- Last gear before the wheel in a drop housing that raises a sewer crawler. It must turn about 1.9 times slower than the housing's 19-tooth input gear.
- Datum: the face of the shaft's inner bearing; distances run outward.
- Inner bearing: 6801, 12 x 21 x 5 mm. Its inner ring, which turns with the shaft, is 14.9 mm across; its fixed outer ring begins at 15.4 mm.
- Mating idler: 17 teeth, module 1.5, 20°, from 1.3 to 8.3 mm, with its centre 39.75 mm away.
- Shaft: 12 mm, with a 4 x 4 x 8 mm parallel key. Its collar stops the gear at 8.3 mm.
- The housing's floor stands at 0.8 mm.
- Worst tooth force 420 N, either way, when one wheel jams.
- Runs in grease.
- 160 a year.

The centre distance settles the teeth: 2 x 39.75/1.5 − 17 = 36. Against 19 teeth at the input that gives 1.89 to 1, as asked.

The toothed disc is 7 mm wide, like the idler. A hub 1.3 mm long fills the space to the bearing and holds the teeth 0.5 mm off the housing's floor. Between bearing and collar the gear then needs no clip. The keyway runs right through, so it can be broached.

The hub is 14.6 mm across, like the shaft's collar, so that it meets the bearing's inner ring alone and stays 0.4 mm inside the fixed outer ring all round. A hub of 16.6 mm would close round the keyway, but it would overlap the outer ring by 0.6 mm all round and rub on it. At 14.6 mm the keyway opens through the hub's side, which does no harm: only the key's round end lies there.

With one wheel jammed, the root of a tooth sees about 420/(7 x 1.5 x 0.37) = 108 MPa. The torque is 420 N x 27 mm = 11.3 N m, and it passes through a short key. Alloy steel 42CrMo4 suits both the teeth and the keyway's flank.

The blank is turned and then hobbed. The disc stays solid: at 57 mm across, holes would save little weight and cost a setting.

The model, in CadQuery:

```python
"""Wheel gear. z runs outward along the shaft; the inner bearing's face, the brief's datum, stands at z = 59.7."""

from math import acos, cos, pi, radians, sin, tan
import cadquery as cq

GEAR_M = 1.5
GEAR_B = 7
GEAR_HUB = 1.3
AXLE_D = 12
COLLAR_D = 14.6  # of the shaft's collar and of the hub, which must clear the bearing's fixed outer ring
KEY_W = 4
KEY_TOP = 7.8
DROP_Z = (36, 17, 19)  # teeth of the wheel gear, the idler and the input gear
DROP_GEAR_X = 61


def polar(r, angle):
    return r * cos(angle), r * sin(angle)


def turn(profile):
    """Revolves (diameter, z) points about z."""
    points = [(d / 2, z) for d, z in profile]
    return cq.Workplane("XZ").polyline(points).close().revolve(360, (0, 0), (0, 1))


def backlash(module):
    return 0.08 * module


def flank(module, teeth, play):
    """Root, foot, middle and tip of a 20 degree involute flank: (radius, angle from the tooth's middle)."""
    pitch = module * teeth / 2
    base, root, tip = pitch * cos(radians(20)), pitch - 1.25 * module, pitch + module
    involute = lambda r: tan(acos(base / r)) - acos(base / r)
    half = lambda r: (pi * module / 2 - play) / (2 * pitch) + involute(pitch) - involute(r)
    foot = max(base, root + 0.2 * module)
    return [(root, half(foot)), *[(r, half(r)) for r in (foot, (foot + tip) / 2, tip)]]


def tooth_gaps(module, teeth, z, width):
    """The gaps between spur teeth round the z axis, one of the teeth on +x."""
    points, step = flank(module, teeth, backlash(module)), 2 * pi / teeth
    one, other = [polar(r, a) for r, a in points], [polar(r, step - a) for r, a in points]
    gap = (
        cq.Workplane("XY", origin=(0, 0, z))
        .moveTo(*one[1])
        .lineTo(*one[0])
        .lineTo(*other[0])
        .lineTo(*other[1])
        .threePointArc(other[2], other[3])
        .lineTo(*polar(points[3][0] + module, step / 2))
        .lineTo(*one[3])
        .threePointArc(one[2], one[1])
        .close()
        .extrude(width)
        .val()
    )
    return cq.Workplane("XY").polarArray(0, 0, 360, teeth).eachpoint(lambda loc: gap.moved(loc))


def tip_d(module, teeth):
    return module * (teeth + 2)


def keyway(z, length, width=KEY_W, to=KEY_TOP):
    return cq.Workplane("XY", origin=(to / 2, 0, z)).rect(to, width).extrude(length)


def gear_blank(module, teeth, bore, z, width, hub, hub_d, edge=0.3):
    """A disc from z, with a hub of this length before it."""
    d, low, high = tip_d(module, teeth), z - hub, z + width
    return turn([
        (bore, low + edge),
        (bore + 2 * edge, low),
        (hub_d, low),
        (hub_d, z),
        (d, z),
        (d, high),
        (bore + 2 * edge, high),
        (bore, high - edge),
    ])


result = (
    gear_blank(GEAR_M, DROP_Z[0], AXLE_D, DROP_GEAR_X, GEAR_B, GEAR_HUB, COLLAR_D)
    .cut(keyway(DROP_GEAR_X - GEAR_HUB, GEAR_HUB + GEAR_B))
    .cut(tooth_gaps(GEAR_M, DROP_Z[0], DROP_GEAR_X, GEAR_B))
)
```
